Under each front motor pod of a quadcopter sits a position lamp that must be seen from below and from the side. Design the cover that closes the pod there and holds the lamp in place.

Measure from the centre of the pod's lower rim, which is 46 in diameter. Two discs of 43 hang under that rim: a metal floor 0.8 thick, then the lamp board, 1 thick, with its LEDs facing down. Your part must press both against the pod. M2 x 8 screws with 4 mm heads go up into tapped holes, 6 deep, at 18.5 to either side of the centre.

Rain and rotor wash reach it, and water that gets in must run out again. We need 200 a year.

The cover has to pass light, clamp two discs and drain. PA12, sintered and left undyed, is translucent enough to glow as a whole, and 200 a year don't call for a mould.

It is a dome 11 deep with a wall of 1.2, which leaves 8 between board and skin for the light to spread. Two posts end 1.8 below the rim, exactly the height of both discs. The dome's edge stops 0.2 short of the pod, so the screws press on the discs and not on the edge.

The heads sit in 4.5 bores, 4 below the rim. That leaves 2.2 of nylon under each head and 4 of thread in the pod. A 2 mm drain goes through the flat bottom, the lowest place.

CAD program (build123d, mm):

```python
"""Lamp cap."""

import functools
from build123d import *

MOTOR_X, MOTOR_Y = 225, 198
M2_CLEAR = 2.3
POD_D = 46
POD_SCREW = 18.5
POD_BOSS_D = 6
CAP_H, CAP_TIP_D, CAP_WALL, CAP_SEAT, CAP_SEAM = 11, 22, 1.2, 4, 0.2
DISC_T = 1
POD_FLOOR_T = 0.8
SMA_HOLE = 6.5
SMA_PANEL = 2.5
ADD, CUT = Mode.ADD, Mode.SUBTRACT


def posts(d, points, z0, z1, mode=ADD, on=Location()):
    """Upright pins or holes."""
    with Locations(*[on * Pos(x, y, (z0 + z1) / 2) for x, y in points]):
        Cylinder(d / 2, abs(z1 - z0), mode=mode)


def block(xs, ys, zs, mode=ADD, on=Location()):
    with Locations(on * Pos(sum(xs) / 2, sum(ys) / 2, sum(zs) / 2)):
        Box(*(abs(b - a) for a, b in (xs, ys, zs)), mode=mode)


def through(a, b):
    return -a / 2 + b, a / 2 + b


POD_HOLES = [(0, -POD_SCREW), (0, POD_SCREW)]


def trim(z0, z1):
    block(through(2 * MOTOR_X, 0), through(2 * MOTOR_Y, 0), (z0, z1), CUT)


def pod_cap(socket):
    """A dome under a pod, whose rim is z = 0. Its two posts clamp the pod's floor, and under that the lamp board."""
    with BuildPart() as cap:
        for inset, mode in ((0, ADD), (CAP_WALL, CUT)):
            r, tip, low = POD_D / 2 - inset, CAP_TIP_D / 2 - inset / 2, inset - CAP_H
            with BuildSketch(Plane.XZ):
                with BuildLine():
                    Polyline((tip, low), (0, low), (0, 0), (r, 0), (r, -2))
                    Bezier((r, -2), (r - 1, low + 1), (tip, low))
                make_face()
            revolve(axis=Axis.Z, mode=mode)
            if mode == ADD:
                skin = cap.part
        posts(POD_BOSS_D + 1, POD_HOLES, -CAP_H, -POD_FLOOR_T - (0 if socket else DISC_T))
        if socket:  # not in the lamp cap: the rear pods' cap has a thick seat for an antenna socket, with a pocket that keeps it from turning
            posts(16, [(0, 0)], -CAP_H, SMA_PANEL + 1 - CAP_H)
            block((-4.2, 5.2), (-4.2, 4.2), (SMA_PANEL - CAP_H, 0), CUT)
            posts(SMA_HOLE, [(0, 0)], -CAP_H, 0, CUT)
        add(skin, mode=Mode.INTERSECT)
        trim(-CAP_SEAM, 0)
        posts(M2_CLEAR, POD_HOLES, -CAP_H, 0, CUT)
        posts(4.5, POD_HOLES, -CAP_H, -CAP_SEAT, CUT)
        posts(2, [(-9.5, 0)], -CAP_H, 0, CUT)  # drain
    return cap.part


@functools.cache
def make_lamp_cap():
    return pod_cap(False)


result = make_lamp_cap()
```
